- Purpose: ends the travel of a robot's elbow if the control fails. It is fixed in a cheek and runs in an arc-shaped groove of the hub beside it.
- Datum: the outer face of the cheek, which is 17 mm thick here with a 12 H7 hole. A flat spot of 16 mm diameter surrounds the hole.
- Beyond the cheek come a 1 mm gap and then the groove, 12 mm wide and 8 mm deep, on a 37.5 mm radius about the joint.
- A urethane sleeve, 8 mm nominal bore, 11 mm outside and 7 mm long, cushions the blow and must be carried inside the groove.
- Load: the drive's peak of 44 N m pushing against the stop, with impacts above that.
- A bent one must be replaceable from outside, without dismantling the joint.
- 1,500 a year.

At 37.5 mm radius, 44 N m pushes with 1,173 N. The cushion's middle lies 4.5 mm beyond the shank, so the 8 mm pin sees 1,173 × 4.5 / 50.3 = 105 MPa at its root. Impacts will be several times that, so the stud is 42CrMo4, hardened and tempered to 44 HRC: strong, yet tough.

The pin is 8 mm long. It crosses the 1 mm gap and reaches 7 mm into the groove, which is the cushion's length and leaves 1 mm below the tip.

The shank is ground to 12.03 mm and pressed into the full 17 mm of cheek. A 15 mm head, 2 mm thick, sets the depth on the flat spot. An M5 thread, 8 mm deep from the head's face, takes a puller, so a bent stud comes out the way it went in.

CAD program (CadQuery, mm):

```python
"""Stop stud."""

import math
import cadquery as cq

EDGE = 0.3  # broken edge of turned pieces
PITCH = 0.8

HUB_Y = 50
CHEEK_Y = 51
PIN, REACH, SHANK = 8, 7, 12
STUD_Y = 68
STUD_HEAD = 3

stud_tip = HUB_Y - REACH - STUD_Y
shoulder = CHEEK_Y - STUD_Y
pin_r = PIN / 2
shank_r = (SHANK + 0.03) / 2
head_r = (SHANK + STUD_HEAD) / 2
top = 2

stud = (
    cq.Workplane("XZ")
    .polyline([
        (0, stud_tip),
        (pin_r - EDGE, stud_tip),
        (pin_r, stud_tip + EDGE),
        (pin_r, shoulder),
        (shank_r - EDGE, shoulder),
        (shank_r, shoulder + EDGE),
        (shank_r, 0),
        (head_r - EDGE, 0),
        (head_r, EDGE),
        (head_r, top - EDGE),
        (head_r - EDGE, top),
        (0, top),
    ])
    .close()
    .revolve(360, (0, 0, 0), (0, 1, 0))
)

# to pull it out by
size, depth = 5, 8
core, drilled = (size - PITCH) / 2, depth + 2 * PITCH
tap = (
    cq.Workplane("XZ", origin=(0, 0, top))
    .polyline([
        (0, 0),
        (size / 2, 0),
        (size / 2, -depth),
        (core, -depth),
        (core, -drilled),
        (0, -drilled - core * math.tan(math.radians(20))),
    ])
    .close()
    .revolve(360, (0, 0, 0), (0, 1, 0))
)

result = stud.cut(tap)
```
